- Toothed pulley for two small 1:1 belt drives in a robot's elbow. The same part serves on two motors and one driven shaft: 1,200 a year.
- Belt: HTD 3M, 6 mm wide, 20 teeth on each pulley.
- Shafts: Ø8, with a flat 0.4 mm deep.
- On the driven shaft there is 15 mm of length, between the shaft's end and the next pulley.
- The endless belt is slipped on from the free end of each shaft. In each drive the free ends of the two shafts point opposite ways.
- Peak torque 0.66 N m, with the losses of the 50:1 reducer that follows, about 4,200 rpm.
- Dry, clean air; no keyway in the shafts.

Peak belt pull is 0.66 / 0.00955 = 69 N, which aluminium teeth carry easily. So the pulley is turned from 6061-T6, reamed to Ø8, and its 20 grooves are milled.

It has two steps. The toothed part is 7 mm wide for the 6 mm belt and Ø18.3 over the tips. The hub is Ø21 and 7 mm long. Because it stands 1.3 mm above the teeth, the hub is also the belt's flange, and no separate disc is needed. The other end has no flange, so the belt slips on there. It can't run off again, because the hub of the drive's other pulley stands on that side.

Together that makes 14 mm, within the 15 available. One M3 set screw in the middle of the hub bears on the shaft's flat, through 6.5 mm of wall. The grooves leave 3.9 mm of metal over the bore.

The model, in CadQuery:

```python
"""Shaft pulley."""

import math
import cadquery as cq

LEAD_IN = 0.5
SHAFT_D = 8
WRIST_TEETH, PULLEY_WIDTH, PULLEY_HUB_D = 20, 7, 21
BELT_PITCH = 3
PITCH_LINE, GROOVE_WIDTH, GROOVE_DEPTH = 0.38, 1.8, 1.3  # HTD: pitch line above the tips, groove width, groove depth
GROOVE_FLARE = 12
SET_SCREW_D = 3


def pulley_tip(pitch, teeth):
    return round(pitch * teeth / (2 * math.pi) - PITCH_LINE, 2)


def hub_pulley(teeth, width, bore, hub_d):
    """The hub, under the teeth, is also the belt's flange."""
    tip, hub = pulley_tip(BELT_PITCH, teeth), PULLEY_WIDTH
    r, hub_r, top = bore / 2, hub_d / 2, hub + width
    blank = [
        (r + LEAD_IN, 0),
        (hub_r - LEAD_IN, 0),
        (hub_r, LEAD_IN),
        (hub_r, hub),
        (tip, hub),
        (tip, top),
        (r + LEAD_IN, top),
        (r, top - LEAD_IN),
        (r, LEAD_IN),
    ]
    return cq.Workplane("XZ").polyline(blank).close().revolve(360, (0, 0, 0), (0, 1, 0))


def pulley_groove(teeth, start, height):
    """One groove of a pulley, on +x."""
    tip = pulley_tip(BELT_PITCH, teeth)
    flare = math.radians(GROOVE_FLARE)
    r = GROOVE_WIDTH / 2
    floor = tip - GROOVE_DEPTH
    apex = floor + r - r / math.sin(flare)
    half = (tip + 1 - apex) * math.tan(flare)
    x, y = floor + r - r * math.sin(flare), r * math.cos(flare)
    return (
        cq.Workplane("XY", origin=(0, 0, start))
        .moveTo(x, -y)
        .lineTo(tip + 1, -half)
        .lineTo(tip + 1, half)
        .lineTo(x, y)
        .threePointArc((floor, 0), (x, -y))
        .close()
        .extrude(height)
    )


def set_screw_hole(height, bore, hub_d, size):
    return (
        cq.Workplane("XZ", origin=(0, hub_d / 2, height))
        .circle(size / 2)
        .extrude((hub_d - bore) / 2 + 1)
    )


def make_shaft_pulley():
    groove = pulley_groove(WRIST_TEETH, PULLEY_WIDTH, 2 * PULLEY_WIDTH).val()
    grooves = (
        cq.Workplane("XY")
        .polarArray(0, 0, 360, WRIST_TEETH)
        .eachpoint(lambda loc: groove.moved(loc))
    )
    return (
        hub_pulley(WRIST_TEETH, PULLEY_WIDTH, SHAFT_D, PULLEY_HUB_D)
        .cut(grooves)
        .cut(set_screw_hole(PULLEY_WIDTH / 2, SHAFT_D, PULLEY_HUB_D, SET_SCREW_D))
    )


result = make_shaft_pulley()
```
